Two identical ends hold a drone's two battery packs as one lift-out rack. Datum: the end's inner face, x outward, y = 0 midway, z = 0 on the floor it stands on.

- Packs: 78 mm wide, 145 mm high, 4.3 kg each, centred at y = ±66, undersides at z = 6. They start 2 mm inside the datum, behind foam pads; size varies by 1 mm.
- Two tie rods meet the inner face at y = 0, z = 22 and 105, with M4 screws from outside.
- The rack drops through a deck opening at z = 50, with edges at x = 34 and y = ±110.
- Lock: a sprung 4 mm pin at z = 75 points inward from a face at x = 48, tip at x = 44, travel 4 mm. It must snap in by itself.
- Lifted by hand, 45 N per end; 3 g shocks.
- -20 to 45 °C; 240 a year.

Lips, fins, grip and lock seat in one piece call for moulding, and identical ends need only one tool. I choose PA6-GF30 for stiffness, with 2.5 mm walls, draft along the pull and 1.25 mm radii where walls meet. Slides core the windows in the fins.

Lips under and beside the packs reach 8 mm in; the outer ones reach 16 mm, so they still lap a pack that has slid away. At 3 g a lower lip carries 63 N, about 4 MPa at its root.

Fins reach out to x = 33.6 and guide the rack in the opening with 0.4 mm of play. Their feet taper to lead it in. Between two fins a hollow grip, its underside at z = 132, takes the fingers.

A 20 mm barrel ends at x = 47.4, so the pin enters its 5 mm hole by 3.4 mm. A ramp below pushes the pin back as the rack sinks, and it snaps in.

The model, in build123d:

```python
"""Rack end. x outward from its inner face, z from the bottom plate. It leaves its mould along x; slides core the fins' windows.
The rack is changed and charged whole, with both packs in it."""

import math
from build123d import *

def sin(degrees):
    return math.sin(math.radians(degrees))


HUB_GAP = 50
WELL_X, WELL_Y = 141, 110  # half sizes of the battery well in the deck
DRAFT = 1
PACK_L, PACK_W, PACK_H, PACK_Y = 210, 78, 145, 66
PACK_Z = 6  # over the bottom plate
RACK_T, RACK_LIP, RACK_PLAY = 2.5, 8, 0.4
OUTER_LIP = 16  # it still laps a pack that has slid to the other end while the plate springs outward
RACK_FILLET = RACK_T / 2  # wherever two walls meet
SPRUE_D, SPRUE_Z, SPRUE_DRAFT = 4.4, 61, 1.5  # the rack end's sprue is cut off level with its outer lips, in the free room between the packs
PAD_GAP = 2
RACK_X = PACK_L / 2 + PAD_GAP
RACK_TAPER = (4, 14)  # leads the rack into its well
RACK_FOOT = WELL_X - RACK_X - RACK_PLAY
RACK_TOE = [(0, 0), (RACK_FOOT - RACK_TAPER[0], 0), (RACK_FOOT, RACK_TAPER[1])]
RACK_CHEEK = [*RACK_TOE, (RACK_FOOT, 56), (45, 70), (45, 92), (41, 139), (RACK_T, 155), (0, 155)]
RACK_WINDOWS = [[(13, 130), (36, 130), (15, 105)], [(38, 124), (40, 96), (19, 101)], [(9, 12), (26, 12), (26, 58), (9, 58)]]
RACK_RIB = [*RACK_TOE, (RACK_FOOT, 80), (13, 108), (10, 120), (0, 120)]
RACK_H, RACK_BRIDGE, GRIP_Z = 120, 45, 132
ROD_ZS = (22, 105)
RACK_LOCK_Z, RACK_LOCK_HOLE, BARREL_D, BARREL_FLOOR, BARREL_GAP = 75, 5, 20, 4, 0.6
RAMP_W, RAMP_BACK, RAMP_ZS = 4.5, 6, (-4, -16)  # under the barrel: the sinking rack pushes the plunger back, and it snaps in
BRACKET_X = 155
LOW = (Align.CENTER, Align.CENTER, Align.MIN)
HIGH = (Align.CENTER, Align.CENTER, Align.MAX)
SIGNS = (1, -1)


def facing(at, normal, x_dir=None):
    """A place whose z points along the normal."""
    return Plane(at, x_dir=x_dir, z_dir=normal).location


def bore(d, depth):
    """A flat-bottomed hole from each current place down."""
    Cylinder(d / 2, depth, align=HIGH, mode=Mode.SUBTRACT)


def rounded(points, radius):
    with BuildSketch() as outline:
        Polygon(*points, align=None)
        fillet(outline.vertices(), radius)
    face = outline.sketch.face()
    return face if face.normal_at().Z > 0 else -face


def nearest(shapes, *points):
    return [shapes.sort_by_distance(p)[0] for p in points]


BARREL_END = BRACKET_X - RACK_X - BARREL_GAP
RACK_INNER, RACK_OUTER = PACK_Y - PACK_W / 2 - PAD_GAP, PACK_Y + PACK_W / 2  # the walls beside a pack


def rack_windows(reach):
    """The drafted prongs that core the fins' windows, from the middle out to y = reach."""
    with BuildPart() as prongs:
        with BuildSketch(Plane.XZ):
            for window, r in zip(RACK_WINDOWS, (1.5, 1.5, 4)):
                add(rounded(window, r))
        extrude(amount=-reach, taper=-DRAFT * 0.6)
    return prongs.part


def drafted_wall(middle, reach):
    """The section of a wall that stands on the rack end's plate and thins toward its edge."""
    return [(x, middle + s * (x * sin(DRAFT / 2) - RACK_T / 2)) for s in SIGNS for x in (0, reach)[::s]]


def rack_fins(y, side, bends=()):
    """A pair of drafted fins on the rack end's plate, cut to a side view."""
    reach, high = (max(p[k] for p in side) for k in range(2))
    with BuildPart() as fins:
        with BuildSketch():
            for s in SIGNS:
                Polygon(*drafted_wall(s * y, reach), align=None)
        extrude(amount=high)
        with BuildSketch(Plane.XZ) as view:
            Polygon(*side, align=None)
            if bends:
                fillet(nearest(view.vertices(), *bends), 14)
        extrude(amount=WELL_Y, both=True, mode=Mode.INTERSECT)
    return fins.part


def wall_roots(part, x):
    """The edges at which walls stand on a face of the rack end's plate, before that is cut to its outline."""
    flat = part.edges().filter_by_position(Axis.X, x - 0.01, x + 0.01)
    return flat.filter_by_position(Axis.Y, 1 - WELL_Y, WELL_Y - 1).filter_by_position(Axis.Z, 1, RACK_CHEEK[-1][1] - 0.5)


def rack_grip_hollow():
    """What the core takes out of the grip, from the packs' side."""
    brow, crest = RACK_CHEEK[6:8]
    floor, half = brow[0] - RACK_T, RACK_INNER - RACK_T - 0.3
    roof, end = crest[1] - RACK_T - 1, brow[1] - 1.7
    with BuildPart() as hollow:
        with BuildSketch(Plane.XZ):
            Polygon(*[(x, GRIP_Z + RACK_T + x * sin(DRAFT * 0.6)) for x in (-RACK_LIP, floor)], *[(x, roof + (end - roof) * x / floor) for x in (floor, -RACK_LIP)], align=None)
        extrude(amount=RACK_INNER, both=True)
        with BuildSketch():
            Polygon(*[(x, s * (x * sin(DRAFT / 2) - half)) for s in SIGNS for x in (-RACK_LIP, floor)[::s]], align=None)
        extrude(amount=crest[1], mode=Mode.INTERSECT)
        fillet(hollow.edges() - hollow.faces().sort_by(Axis.X)[0].edges(), RACK_FILLET)
    return hollow.part


def rack_sprue(length):
    """So much of the sprue, which feeds the rack end behind its thickest rib."""
    with BuildPart() as sprue:
        with Locations(facing((0, 0, SPRUE_Z), (-1, 0, 0))):
            Cone(SPRUE_D / 2, SPRUE_D / 2 - length * sin(SPRUE_DRAFT), length, align=LOW)
    return sprue.part


half, top, lid, gap = WELL_Y - RACK_PLAY, RACK_CHEEK[-1][1], PACK_Z + PACK_H + PAD_GAP, RACK_INNER - RACK_T
reach, brow, crest = RACK_CHEEK[4][0], RACK_CHEEK[6], RACK_CHEEK[7]
high, low = (RACK_LOCK_Z + z for z in RAMP_ZS)
edge = [(half - RACK_TAPER[0], 0), (half, RACK_TAPER[1]), (half, HUB_GAP), (RACK_OUTER - 6, HUB_GAP + 20), (PACK_Y + 4, RACK_H), (RACK_BRIDGE, RACK_H + 12), (RACK_BRIDGE, top)]
with BuildPart() as end:
    Box(RACK_T, 2 * WELL_Y, top, align=(Align.MIN, Align.CENTER, Align.MIN))
    add(rack_fins(RACK_INNER - RACK_T / 2, [*RACK_CHEEK[:7], (brow[0], top), (0, top)]))
    add(rack_fins(PACK_Y, RACK_RIB, bends=RACK_RIB[3:5]))
    with BuildSketch(Plane.XZ):
        Polygon((0, GRIP_Z), (brow[0], GRIP_Z + reach * sin(DRAFT / 2)), (brow[0], top), (0, top), align=None)
        Polygon(*drafted_wall(RACK_LOCK_Z, reach), align=None)
    extrude(amount=RACK_INNER - RACK_T / 2, both=True)
    with BuildSketch(Plane.YZ):
        with Locations((0, (low + RACK_LOCK_Z) / 2)):
            Rectangle(RAMP_W, RACK_LOCK_Z - low)
    extrude(amount=BARREL_END, taper=DRAFT * 0.6)
    with BuildSketch(Plane.YZ):
        with Locations((0, RACK_LOCK_Z)):
            Circle(BARREL_D / 2)
    extrude(amount=BARREL_END, taper=DRAFT)
    ribs = end.edges().filter_by(lambda e: e.bounding_box().size.X > reach / 2)
    fillet(ribs.filter_by_position(Axis.Y, -gap - 1, gap + 1).filter_by_position(Axis.Z, low + 1, GRIP_Z + 1) + wall_roots(end, RACK_T), RACK_FILLET)
    with BuildSketch(Plane.XZ):
        Polygon(brow, (brow[0], top), crest, align=None)
    extrude(amount=RACK_BRIDGE, both=True, mode=Mode.SUBTRACT)
    with BuildSketch(Plane.YZ) as lips:
        for s in SIGNS:
            for y0, y1, z0, z1 in ((gap, RACK_OUTER, PACK_Z - RACK_T, PACK_Z), (gap, RACK_BRIDGE, lid, top), (gap, RACK_INNER, PACK_Z, lid)):
                with Locations((s * (y0 + y1) / 2, (z0 + z1) / 2)):
                    Rectangle(y1 - y0, z1 - z0)
        for y, zs, r in ((RACK_INNER, (PACK_Z, lid), RACK_FILLET), (gap, (PACK_Z - RACK_T,), RACK_FILLET + RACK_T)):
            fillet(nearest(lips.vertices(), *[(s * y, z) for s in SIGNS for z in zs]), r)
    extrude(amount=-RACK_LIP, taper=DRAFT)
    with BuildSketch(Plane.YZ):
        with Locations(*[(s * (RACK_OUTER + RACK_T / 2), RACK_TAPER[1]) for s in SIGNS]):
            Rectangle(RACK_T, HUB_GAP - RACK_TAPER[1], align=(Align.CENTER, Align.MIN))
    extrude(amount=-OUTER_LIP, taper=DRAFT)
    add(rack_sprue(OUTER_LIP))
    fillet(wall_roots(end, 0), RACK_FILLET)
    with BuildSketch(Plane.YZ):
        Polygon(*edge, *[(-y, z) for y, z in edge[::-1]], align=None)
        with Locations(*[(s * 46, z) for s in SIGNS for z in (37, 90)]):
            RectangleRounded(26, 42, 6, mode=Mode.SUBTRACT)
        with Locations((0, 46), (0, 120)):
            RectangleRounded(32, 16, 6, mode=Mode.SUBTRACT)
    extrude(amount=BARREL_END, both=True, mode=Mode.INTERSECT)
    add(rack_grip_hollow(), mode=Mode.SUBTRACT)
    for s in SIGNS:
        add(rack_windows(s * WELL_Y), mode=Mode.SUBTRACT)
    with BuildSketch(Plane.YZ):
        with Locations((0, RACK_LOCK_Z)):
            Circle(BARREL_D / 2 - RACK_T)
    extrude(amount=BARREL_END - BARREL_FLOOR, taper=DRAFT, mode=Mode.SUBTRACT)
    fillet(nearest(end.edges().filter_by(GeomType.CIRCLE), (BARREL_END - BARREL_FLOOR, 0, RACK_LOCK_Z)), RACK_FILLET)
    with BuildSketch(Plane.XZ):
        Polygon((BARREL_END - RAMP_BACK, low), (BARREL_END, low), (BARREL_END, high), align=None)
    extrude(amount=BARREL_D / 2, both=True, mode=Mode.SUBTRACT)
    with Locations(facing((BARREL_END, 0, RACK_LOCK_Z), (1, 0, 0))):
        bore(RACK_LOCK_HOLE, BARREL_FLOOR)
    with Locations(*[facing((RACK_T, 0, z), (1, 0, 0)) for z in ROD_ZS]):
        bore(4.5, RACK_T)

result = end.part
```
